Design the cover of a dry valve box on an underwater robot; 60 are needed a year. It lies on a 3 mm rubber gasket, squeezed to 2.5, on a flange 404 × 554 mm with an opening of 326 × 476. The flange has 18 M8 threads round its edge, on a rectangle of 370 × 520 mm about the centre, at pitches of 92.5 and 104. At 10 m depth the water presses on it with 0.1 MPa. The valves stand near the middle, 6 mm below the cover's underside, and must not be touched. It comes off for service.

Over a 326 × 476 mm opening, sag matters as much as strength. Taken as simply supported, a 5 mm plate reaches 0.47 × 0.1 × 326²/5² = 200 MPa and sags 3.5 mm, which leaves 2.5 mm over the valves. By the same formula a 4 mm plate sags 6.8 mm and touches them. S355 carries the stress with a good margin.

So the part is a flat 5 mm blank, laser cut, with no ribs or folds that would need straightening before it seals. It follows the flange's outline, with 10 mm clipped off the corners. The 18 holes are 9 mm, so all screws start easily. The water presses the plate onto the gasket; the screws squeeze the rubber evenly.

The part in build123d (millimetres):

```python
"""Lid."""

from build123d import *

CLEAR = {3: 3.2, 4: 4.5, 5: 5.5, 6: 6.6, 8: 9, 10: 11}
LID_W = 404
LID_L = 554
LID_T = 5
LID_CLIP = 10
LID_PITCH = (92.5, 104)
LID_BOLTS = [((i - 2) * LID_PITCH[0], (j - 2.5) * LID_PITCH[1]) for i in range(5) for j in range(6) if i in (0, 4) or j in (0, 5)]
HATCH = (326, 476)


def lid_outline(hole, hatch):
    with BuildSketch() as outline:
        Rectangle(LID_W, LID_L)
        chamfer(outline.vertices(), LID_CLIP)
        if hatch:
            RectangleRounded(*HATCH, 12, mode=Mode.SUBTRACT)
        with Locations(*LID_BOLTS):
            Circle(hole / 2, mode=Mode.SUBTRACT)
    return outline.sketch


with BuildPart() as lid:
    extrude(lid_outline(CLEAR[8], False), LID_T)

result = lid.part
```
